Seal the joint between a gas box's extract collar and the duct above it. Both ends are flat welded steel flanges, 130 mm outside and 3 mm thick. Each has a tube welded in, whose rim lies level with the flange's face. The collar's bore is 97.6 mm and the duct's is 98.6 mm.

Six M4 x 12 mm screws on a 117 mm circle pull the flanges to a gap of 1.7 mm. Their nuts are 3.2 mm high.

The extract fan keeps the joint under slight suction, so a leak would draw room air in here instead of through the box. The air is at 10 to 40 °C and may carry traces of acetylene. The duct comes off now and then for service. 200 a year.

The pressure is tiny, so the seal only has to follow two welded flanges that are not perfectly flat. Soft sheet does that at low screw force. I chose 2 mm chloroprene rubber, which doesn't readily carry a flame. Squeezed to the 1.7 mm gap it gives up 15% of its thickness.

The ring covers the full flange, 130 mm outside. Its bore is 97.6 mm, the same as the collar's, so it seals over the tube rims and their weld seams and doesn't stand in the air stream.

Six 4.5 mm holes on the 117 mm circle let the M4 screws through, which keep the ring centred. That leaves 7.45 mm of rubber inside the holes and 4.25 mm outside.

A steel-rule die cuts outline, bore and holes in one stroke. It is cheap enough for 200 a year, and the flat ring needs no mould.

The model, in CadQuery:

```python
"""Flange gasket."""

import cadquery as cq

CLEAR = {4: 4.5, 5: 5.5, 6: 6.6, 8: 9}
COLLAR_D = 101.6
COLLAR_WALL = 2
FLANGE_D = 130
FLANGE_PCD = 117
FLANGE_BOLTS = 6
GASKET_T = 2
EXHAUST = COLLAR_D - 2 * COLLAR_WALL

result = (
    cq.Workplane("XY")
    .circle(FLANGE_D / 2)
    .circle(EXHAUST / 2)
    .extrude(GASKET_T)
    .faces(">Z")
    .workplane(origin=(0, 0, GASKET_T))
    .polarArray(FLANGE_PCD / 2, 0, 360, FLANGE_BOLTS)
    .hole(CLEAR[4])
)
```
